A wheeled lift stand for car doors rests on two of these members, one at the front and one at the rear, each with a swivel castor near either end. Measured from the middle, the castors' M12 stems stand upright at 298 mm to each side; a stem is 55 mm long above its shoulder and takes a lock nut 14.4 mm high. An angle bracket 145 mm long lies over the top and one side, with two upright M10 bolts at 56 mm to each side, 20 mm in from the bracket's upright face, and each bolt runs in a welded-in steel sleeve of 16 mm outside and 10.4 mm bore; a castor's wheel, which trails its stem by 27 mm, pushes up with as much as 1,010 N, the floor may be wet, and 4,000 are needed a year.

The member is a beam held in the middle and pushed up near its ends. Square tube suits it: flat faces for the bracket and castors, and little weight. I take 40 x 40 x 2 in S355. Its 40 mm depth leaves 15 mm of castor stem for the 14.4 mm nut, and puts the bolts on the centreline.

The weakest section is at the bracket bolts. With the wheel trailing outwards, 1,010 N x 269 mm = 272 N m acts there on about 2,380 mm³, with the holes taken out and the sleeves ignored: 114 MPa, far below 355.

The top wall has 16.25 mm holes, through which the sleeves enter to stand on the lower wall; that wall has 11 mm holes for the bolts alone. The castor stems pass through plain 13 mm holes. At 650 mm the tube runs 27 mm past each stem.

It is sawn square, drilled in a jig, and powder coated once the sleeves are welded in.

CAD program (FreeCAD, mm):

```python
"""Crossbar."""

import FreeCAD as App
import Part
from FreeCAD import Vector

TUBE, WALL, TUBE_R = 40, 2, 4  # EN 10219 hollow section 40 x 40 x 2, S355J2H
M10_CLEAR = 11
M12_CLEAR = 13
CROSSBAR_L = 650
CASTOR_Y = 298
BOLT_Y = 56
SLEEVE_HOLE = 16.25


def rounded_bar(length, side, r):
    bar = Part.makeBox(side, length, side, Vector(-side / 2, -length / 2, -side / 2))
    edges = [e for e in bar.Edges if abs(e.tangentAt(e.FirstParameter).y) > 0.99]
    return bar.makeFillet(r, edges)


def square_tube(length, side=TUBE, wall=WALL, r=TUBE_R):
    inner = side - 2 * wall
    bore = rounded_bar(length, inner, r - wall)
    return rounded_bar(length, side, r).cut(bore)


def bolted_tube(length, wall=WALL, r=TUBE_R):
    """A tube along y, with the holes for a bracket's two bolts and their sleeves."""
    holes = []
    for y in (-BOLT_Y, BOLT_Y):
        holes.append(Part.makeCylinder(M10_CLEAR / 2, 2 * TUBE, Vector(0, y, -TUBE)))
        holes.append(Part.makeCylinder(SLEEVE_HOLE / 2, TUBE, Vector(0, y, 0)))
    return square_tube(length, TUBE, wall, r).cut(holes)


castor_holes = [
    Part.makeCylinder(M12_CLEAR / 2, 2 * TUBE, Vector(0, y, -TUBE))
    for y in (-CASTOR_Y, CASTOR_Y)
]
result = bolted_tube(CROSSBAR_L).cut(castor_holes)
Part.show(result)
```
